Four quadcopter arms are squeezed between a deck above and this part below; the machine also lands on the bolt heads under it.
Datum: frame centre, nose to -y, mm.
- Arms 20 wide, at 45.5° to the x axis, each with M4 bolts at radii 43 and 70.
- Four more M4 bolts at (±24, 0), (0, 43), (0, -34), through a guide that lies between the arm roots and is 8 thick, like the arms. All twelve have flanges 9.4 across, bearing on the underside.
- Two 3 mm dowels at (0, 0) and (0, 33) stand 2 into it from above.
- Screws with 5.7 heads, on a 30.5 square about the centre, must come out downward with this part in place.
- Each bolt clamps with about 3,100 N; each arm carries 40 N upward at radius 287.5.
- Used outdoors, kept light; 2,000 a year.

Material is only needed under the arms and round the bolts, so the outline is a cross. Each limb is as wide as its arm and runs to radius 78, 8 mm past the outer bolt, enough to carry the whole flange. Between the limbs the edges lie 7 mm outside the other four bolts.

I use 2.5 mm carbon-epoxy sheet, drilled and routed. Under a flange the clamping pressure is 3,100 N over about 49 mm², or 63 MPa, which the laminate carries.

The dowels do the locating, in 3.1 mm holes. The bolt holes can therefore be loose, at 4.5 mm, which matters because the plate has to meet twelve bolts at once. Their mouths are chamfered on the side where the bolts enter. Four 6.5 mm holes let the 5.7 mm screw heads pass. Where limbs meet the middle, 10 mm radii keep the inside corners from being sharp.

The model, in build123d:

```python
"""Clamp plate. A cross, with a limb under each arm."""

from math import cos, radians, sin
from build123d import *

PLATE_T = 2.5
CLAMP_T = TOP_T = CAMERA_PLATE_T = PLATE_T
M4_WIDE = 4.5  # ISO 273 medium, in the clamp plate, which meets twelve bolts at once
DOWEL_SLIP = 3.1
LEAD_IN = 0.3  # on corners and mouths that meet in assembly
ARM_ANGLE = 45.5  # from the cross axis
ARM_W = 20
ARM_BOLTS_AT = (43, 70)  # both on the centre line, so that any arm fits any corner
GUIDE_BOLTS = ((24, 0), (-24, 0), (0, 43), (0, -34))
DOWELS = ((0, 0), (0, 33))  # they set deck, guide and clamp plate to each other, one way round only
CLAMP_W, CLAMP_TAIL, CLAMP_NOSE, CLAMP_REACH = 62, 50, -41, 78
CLAMP_END_R, CLAMP_BLEND_R = 7, 10
STACK = 30.5  # flight stack, 30.5 square with M3
STACK_ACCESS = 6.5  # a stack screw comes out through the clamp plate


def polar(radius, angle):
    return radius * cos(radians(angle)), radius * sin(radians(angle))


def four(x, y):
    return [(x, y), (-x, y), (-x, -y), (x, -y)]


ARM_ANGLES = (ARM_ANGLE, 180 - ARM_ANGLE, 180 + ARM_ANGLE, -ARM_ANGLE)
ARM_BOLTS = [polar(at, angle) for angle in ARM_ANGLES for at in ARM_BOLTS_AT]
M4_BOLTS = [*GUIDE_BOLTS, *ARM_BOLTS]
STACK_SCREWS = four(STACK / 2, STACK / 2)


def rounded(corners):
    """A polygon through corners (x, y, radius); a radius of 0 leaves the corner sharp."""
    with BuildSketch(mode=Mode.PRIVATE) as polygon:
        Polygon(*[corner[:2] for corner in corners], align=None)
        for x, y, radius in corners:
            if radius:
                fillet(polygon.vertices().sort_by_distance((x, y, 0))[0], radius)
    return polygon.sketch


def both_sides(half):
    """The corners of the +x side, followed by their images on the -x side."""
    return [*half, *[(-x, y, radius) for x, y, radius in reversed(half)]]


def led_in(d):
    """A hole's radius and that of its chamfered mouth."""
    return d / 2, d / 2 + LEAD_IN


def underside(points):
    """Places on the face at z = 0, for holes that are entered from below."""
    return [inverted(point, 0) for point in points]


def inverted(point, z):
    return Location((*point, z), (0, 180, 0))


along, across = polar(1, ARM_ANGLE)
limb = [(CLAMP_W / 2, (CLAMP_W * across - ARM_W) / (2 * along), CLAMP_BLEND_R),
        *[(CLAMP_REACH * along - side * across, CLAMP_REACH * across + side * along, CLAMP_END_R) for side in (-ARM_W / 2, ARM_W / 2)]]
nose, tail = [((abs(y) * along - ARM_W / 2) / across, y, CLAMP_BLEND_R) for y in (CLAMP_NOSE, CLAMP_TAIL)]
with BuildPart() as plate:
    extrude(rounded(both_sides([nose, *[(x, -y, r) for x, y, r in reversed(limb)], *limb, tail])), amount=CLAMP_T)
    with Locations(*underside(M4_BOLTS)):
        CounterSinkHole(*led_in(M4_WIDE), counter_sink_angle=90)
    with Locations(*DOWELS):
        Hole(DOWEL_SLIP / 2)
    with Locations(*STACK_SCREWS):
        Hole(STACK_ACCESS / 2)

result = plate.part
```
